Sixty of these a year carry the rear pivots of a snow robot's lifting arm, one on the outer face of each frame rail. The rail is 60 mm high, with slots for M6 nuts 15 and 45 mm below its top. The pivot is a 10 mm shoulder pin, square to that face and 53.4 mm above the rail's top; an 18 mm round boss on the inner side, on the same axis, holds the pin's inner end. At worst the arm loads the pin with 510 N along the rail and 250 N vertically, 25 mm outboard of the rail's face. The floor of a box swings with the arm, always 10 mm from the pin's axis and, at work, tilted up to 10° to the rail. For service the arm swings up 30° from level, which tilts the floor 37° to the rail; the floor ends 15 mm behind the axis. It all works in salt and melt water.

The box floor leaves only 10 mm above the pin, so the top is drawn as an arc of 9.5 mm radius about the hole: 0.5 mm stays free at every tilt at work. The shoulders beside it end 10 mm below the axis, because the tilted floor comes lower there, and lowest in service. For work alone they could end 2 mm above the axis, but then the floor's rear edge would strike them from about 18° on, and at 37° it would lie over 5 mm inside the plate. As it is, the plate's edge falls away from the arc at 38°, and the 0.5 mm stays free in service too.

Below, the plate is 60 mm wide and covers the rail's full height. Four 6.6 mm holes, 36 mm apart along the rail, use both slots. The upper pair sees 250 N × 22.5 mm across the plate and 510 N × 68 mm in its plane, together about 45 MPa in bending at the section through the holes. The 510 N also twist the plate, with a lever of 22.5 mm: about 30 MPa in shear, which makes some 70 MPa in all (von Mises). That is little for 5 mm S355. Beside the pin's hole the sloping edges leave 10 mm of plate on each side. Even if these two strips took the 250 N × 22.5 mm (65 MPa in bending) and the twist (90 MPa in shear) without the boss, they would see some 170 MPa, about half the yield strength.

The outline is flat, so it is laser-cut and tumbled. The boss is welded on round its lower half only, because the box floor passes 1 mm above it and would strike a bead there. The pin's hole is reamed only after that, in line through the plate and 5 mm into the 8 mm boss. The boss's last 3 mm keep their 8.4 mm hole, so that the shoulder has a seat to be tightened against. The hole's outer mouth is chamfered to lead the shoulder in.

The part in CadQuery (millimetres):

```python
"""Rack plate."""

import math
import cadquery as cq

CLEAR = {3: 3.4, 4: 4.5, 5: 5.5, 6: 6.6, 8: 9, 10: 11, 12: 13}
RAKE, DECK_HEIGHT = 7, 432
CHASSIS = cq.Location((0, 0, DECK_HEIGHT), (0, 1, 0), -RAKE)


def on_chassis(x, z):
    """A place counted from the ground, in the sizes of the chassis."""
    return cq.Vector((CHASSIS.inverse * cq.Location((x, 0, z))).toTuple()[0])


BAR = 30
HALF = BAR / 2
SLOT_Z = (-HALF, -BAR - HALF)
FRAME_UNDER = -2 * BAR
PIN = 10
LEAD_IN = 0.5
RACK = 20
RACK_TOP = 556
RACK_PIVOT = cq.Vector(490, 0, RACK_TOP - RACK / 2)
RACK_PLATE_T, RACK_PLATE_W, RACK_PLATE_SCREW = 5, 60, 18
RACK_HOLE = on_chassis(RACK_PIVOT.x, RACK_PIVOT.z)


def banded(*circles):
    """The outline that a band takes round circles (x, y, r), listed counter-clockwise."""
    corners = []
    for (x0, y0, r0), (x1, y1, r1) in zip(circles, circles[1:] + circles[:1]):
        out = math.atan2(y1 - y0, x1 - x0) - math.acos((r0 - r1) / math.hypot(x1 - x0, y1 - y0))
        corners.append((out, (x0 + r0 * math.cos(out), y0 + r0 * math.sin(out)), (x1 + r1 * math.cos(out), y1 + r1 * math.sin(out))))
    outline = cq.Workplane("XY").moveTo(*corners[-1][2])
    for (x, y, r), (before, _, _), (after, leaves, reaches) in zip(circles, corners[-1:] + corners, corners):
        half = before + (after - before) % math.tau / 2
        outline = outline.threePointArc((x + r * math.cos(half), y + r * math.sin(half)), leaves).lineTo(*reaches)
    return outline.close()


side, shoulder = RACK_PLATE_W / 2 - 3, RACK_HOLE.z - 13  # clear of the box floor, which tilts by 37 degrees in service
plate = (
    banded((side, FRAME_UNDER + 3, 3), (side, shoulder, 3), (0, RACK_HOLE.z, 9.5), (-side, shoulder, 3), (-side, FRAME_UNDER + 3, 3))
    .extrude(RACK_PLATE_T)
    .faces(">Z")
    .workplane(origin=(0, 0, 0))
    .pushPoints([(s * RACK_PLATE_SCREW, z) for z in SLOT_Z for s in (1, -1)])
    .hole(CLEAR[6])
    .faces(">Z")
    .workplane(origin=(0, RACK_HOLE.z, 0))
    .cskHole(PIN, PIN + 2 * LEAD_IN, 90)
)

result = plate
```
